- Top member of a walking robot's leg: it hangs on the upright turning drive and carries two side cheeks.
- Datum: the turning axis, z 0 at the hip centre, y back; mm.
- Drive output, facing down at z 266: Ø24 pilot hole, six M6 threads on Ø47 from the x axis, Ø3 dowel at y 23.5.
- Bearing inner ring: Ø60 × 13, from z 226 up; shoulder at most Ø68.
- Cheeks: inner faces at x ±76. Each has two M8 screws at y ±17 and two Ø8 dowels at y ±32, all at z 214.
- A 6 mm cable comes down the axis to a clip held by an M4 screw at y 48.
- Room: fixed structure above z 226; below, drums Ø92 lie along x with their axis at z 156.
- Load: tilting moment about 490 Nm (estimate), turning torque 157 Nm.
- Ten robots a year, two per robot.

All of the leg's load goes from the cheeks through this piece into the bearing and the drive, so I mill it in one from 7075 block.

The room between cage and drums is 24 mm. I use 20, from z 204 to 224, with 2 mm free on each side. At the cheeks a fore-and-aft moment is the worst, as the dowels on each side are 64 mm apart: 490 Nm / (2 × 0.064 m) = 3.8 kN on each Ø8 dowel, or 76 MPa in shear. The M8 screws mainly clamp.

The hub rises through the bearing to the output. Its journal is 59.96 mm, 0.04 under the ring, so that the ring can be bonded on without pressing. Six M6 × 25 screws go up from below in deep counterbores, with 17 mm of metal under the heads. Those counterbores leave only 1.2 mm outside them at the journal and 0.7 mm just above it, the thinnest place here.

Two curved pockets underneath save mass and leave a 4 mm floor. The cable runs down a central bore.

The part in CadQuery (millimetres):

```python
"""Hip plate."""

import math
import cadquery as cq

HIP_YAW_Z = 266
BOND = 0.04
FIT = 0.04
PILOT_LONG = 2.5
YAW_BEARING = (60, 90, 13, 74)  # bore, outside, width, inner ring
DOWEL_PLAY = 0.02  # a dowel's hole is so much under size in one piece and over size in the other


def polar(radius, angle, centre=(0, 0)):
    return centre[0] + radius * math.cos(math.radians(angle)), centre[1] + radius * math.sin(math.radians(angle))


def arcs(work, circle, width, count, start, sweep):
    """Kidney-shaped pockets, evenly spaced on a circle."""
    r, w = circle / 2, width / 2
    for k in range(count):
        middle = start + 360 * k / count
        a, b = middle - sweep / 2, middle + sweep / 2
        work = (
            work.moveTo(*polar(r + w, a))
            .threePointArc(polar(r + w, middle), polar(r + w, b))
            .threePointArc(polar(w, b + 90, polar(r, b)), polar(r - w, b))
            .threePointArc(polar(r - w, middle), polar(r - w, a))
            .threePointArc(polar(w, a - 90, polar(r, a)), polar(r + w, a))
            .close()
        )
    return work


DOWEL_HOLE = 3 + DOWEL_PLAY
GEAR_PILOT = 24
GEAR_OUT_CIRCLE = 47
GEAR_SEAT_Z = HIP_YAW_Z - 17  # under the heads of the M6x25 screws, which stand 8 deep in the output
CLIP_T = 1.2
HIP_PLATE_Z = (204, 224)
YAW_BEARING_WIDE = YAW_BEARING[2]
YAW_SHOULDERS = (68, 82)  # of the CRBH6013's inner and outer ring
COLLAR_X = (76, 92)
CHEEK_SCREWS = [(17, 214), (-17, 214)]
CHEEK_DOWELS, LEG_DOWEL, LEG_DOWEL_HALF = [(32, 214), (-32, 214)], 8, 8  # they take the leg's weight and torque


def make_hip_plate():
    low, top = HIP_PLATE_Z
    bottom_plane = cq.Workplane("XY", origin=(0, 0, low))
    top_plane = cq.Workplane("XY", origin=(0, 0, top))
    yaw_plane = cq.Workplane("XY", origin=(0, 0, HIP_YAW_Z))
    seat_plane = cq.Workplane("XY", origin=(0, 0, GEAR_SEAT_Z))
    cheek_plane = cq.Workplane("YZ", origin=(COLLAR_X[0], 0, 0))

    plate = (
        bottom_plane.circle(116 / 2).extrude(top - low)
        .union(bottom_plane.rect(2 * COLLAR_X[0], 80).extrude(top - low))
        .edges("|Z").filter(lambda e: 30 < abs(e.Center().x) < 50).fillet(14)
    )

    # the inner ring is bonded on, as a milled journal holds no press fit
    plate = (
        plate.union(top_plane.circle(YAW_SHOULDERS[0] / 2).extrude(2))
        .union(top_plane.circle((YAW_BEARING[0] - BOND) / 2).extrude(2 + YAW_BEARING_WIDE))
        .union(top_plane.circle(59 / 2).extrude(HIP_YAW_Z - top).faces(">Z").edges().chamfer(0.8))
    )
    plate = plate.cut(arcs(bottom_plane, 86, 20, 2, 0, 132).extrude(top - 4 - low))

    # Pilot, dowel hole, screw holes and cable bore of a link that sits on the output.
    plate = (
        plate.union(yaw_plane.circle((GEAR_PILOT - FIT) / 2).extrude(PILOT_LONG).faces(">Z").edges().chamfer(0.5))
        .cut(seat_plane.polarArray(GEAR_OUT_CIRCLE / 2, 0, 360, 6).circle(6.6 / 2).extrude(25))
        .cut(seat_plane.polarArray(GEAR_OUT_CIRCLE / 2, 0, 360, 6).circle(10.6 / 2).extrude(-50))
        .cut(yaw_plane.center(0, GEAR_OUT_CIRCLE / 2).circle(DOWEL_HOLE / 2).extrude(-6))
        .cut(bottom_plane.circle((GEAR_PILOT - 5.5) / 2).extrude(HIP_YAW_Z + PILOT_LONG - low))
        .cut(bottom_plane.circle(31 / 2).extrude(HIP_YAW_Z - 8 - low))
    )

    # M4 thread of the cable clip
    plate = plate.cut(bottom_plane.center(0, 48).circle(4 / 2).extrude(10 - CLIP_T))

    # M8 threads and dowel holes of the cheeks
    threads = cheek_plane.pushPoints(CHEEK_SCREWS).circle(8 / 2).extrude(-14.5)
    dowels = cheek_plane.pushPoints(CHEEK_DOWELS).circle((LEG_DOWEL - DOWEL_PLAY) / 2).extrude(-(LEG_DOWEL_HALF + 1))
    for holes in (threads, dowels):
        plate = plate.cut(holes).cut(holes.mirror("YZ"))
    return plate


result = make_hip_plate()
```
